- Needed: 300,000 a year, six for each folding grill rack, three at each end of its grate.
- One design should serve three places: the hinge on which a folding leg turns, the stop that the open leg presses against, and the outer border.
- It lies across three parallel 4 mm rails, with their axes at 0 and ±123 mm from its middle, and is joined to all three.
- The leg is a 3.5 mm wire that meets it 119.2 mm each side of the middle. There it pushes the stop up with 49 N and pulls the hinge down with 38 N.
- The leg swings about 108° on the hinge, often with soot and grease in it.
- The cooking wires beside it are 2 mm thick; it may stand up to 1 mm above them.
- Its ends may reach 130 mm from the middle, and bare hands touch them.

The leg's force enters only 3.8 mm from an outer rail's axis, so a thin wire will do. The stop is loaded most: 49 × 3.8 = 186 N mm. In a 2 mm wire that is 237 MPa, more than the 205 MPa at which 304 may yield once the weld has softened it. In a 2.5 mm wire it is 121 MPa.

The hinge and the border carry less, but using the same blank for all three places means one setting of the cutting machine and no way to mix them up. The wire then stands 0.5 mm above the cooking wires.

It is hard-drawn 304, straightened and cut to 250 mm, so that its ends come flush with the outer faces of the rails. The ends are chamfered 0.2 mm for the hands. Resistance welds at the rails keep it from turning, so the leg turns on plain round wire.

The part in FreeCAD (millimetres):

```python
"""End wire."""

import FreeCAD as App
import Part
from FreeCAD import Vector

WIDTH = 250
END_D = 2.5  # three end wires at each end; going outward: the pivot, the stop and the border
DEBURR = 0.2  # on cut ends
diameter = END_D
length = WIDTH

wire = Part.makeCylinder(diameter / 2, length, Vector(-length / 2, 0, 0), Vector(1, 0, 0))
ends = [
    edge
    for edge in wire.Edges
    if abs(abs(edge.BoundBox.Center.x) - length / 2) < 0.01
]
wire = wire.makeChamfer(DEBURR, ends)

# the wire's round face is in two halves, split at the middle of its length
halves = [
    wire.common(Part.makeBox(length / 2, 2 * diameter, 2 * diameter, Vector(x, -diameter, -diameter)))
    for x in (-length / 2, 0)
]
result = halves[0].fuse(halves[1])
Part.show(result)
```
